- Job: joins the two ends of an open toothed belt to the carriage of a linear slide.
- Belt: HTD 3M, 9 mm wide, 3 mm pitch, backing 1.3 mm thick. Its smooth back lies against a flat leaf of the carriage, its teeth face away from it.
- Datum: the belt's centre line at the carriage's middle.
- The leaf is 28 mm wide and 5.5 mm thick, with countersunk M3 holes 7 mm above and 7 mm below the belt's centre line. The M3 × 10 screws enter from the leaf's far side.
- Room: a step of the carriage lies 11 mm below the centre line. At the buffer, just past the stroke's end, a pulley comes within 16.5 mm of the middle.
- Load: motor pull up to 100 N either way, on top of the belt's set tension.
- 120 a year, for an indoor machine that runs two shifts.

A flat plate would hold the belt by friction alone and let it creep. I give the plate grooves, so the teeth carry the pull.

There are eight grooves at the belt's 3 mm pitch, four for each end. The motor's 100 N puts up to 25 N on each tooth of the pulled end, and a quarter of the set tension comes on top: with the belt set to 50 N, say, a tooth takes 37.5 N. The grooves are 2 mm wide and 1.3 mm deep. They are 10.5 mm long, so a 9 mm belt lies in them with play at both edges.

The plate is 25 mm long, which leaves 1 mm of land outside the last groove and stays 4 mm from the pulley. At 21.5 mm high it clears the carriage's step by 0.25 mm.

The screws come through the leaf, so their threads are in this plate, above and below the belt. A thickness of 4 mm takes the 3.2 mm that reaches through.

The outline is laser cut from 6061 plate. Drilling, tapping and grooving follow in one set-up on the mill, which keeps pitch and holes true to each other.

The model, in CadQuery:

```python
"""Belt clamp."""

import cadquery as cq

SIDES = (-1, 1)
PITCH = 3
BELT_CLAMP, BELT_GROOVE, BELT_GROOVES = (25, 4, 21.5), (2, 1.3, 10.5), 8  # width, depth and length of the grooves for the teeth of an HTD 3M belt
BELT_GROOVE_X = [(k - (BELT_GROOVES - 1) / 2) * PITCH for k in range(BELT_GROOVES)]
BELT_CLAMP_SCREW_D = 3
BELT_CLAMP_SCREWS = [(0, s * 7) for s in SIDES]


def make_belt_clamp():
    """Takes four teeth of each end of the belt in its grooves, and squeezes their backs against the saddle"""
    (length, t, height), (width, depth, span) = BELT_CLAMP, BELT_GROOVE
    plate = cq.Workplane("XZ").rect(length, height).extrude(t).edges("|Y").fillet(2)
    grooves = cq.Workplane("XZ").pushPoints([(x, 0) for x in BELT_GROOVE_X]).slot2D(span, width, 90).extrude(depth)
    holes = cq.Workplane("XZ").pushPoints(BELT_CLAMP_SCREWS).circle(BELT_CLAMP_SCREW_D / 2).extrude(t)
    return plate.cut(grooves).cut(holes)


result = make_belt_clamp()
```
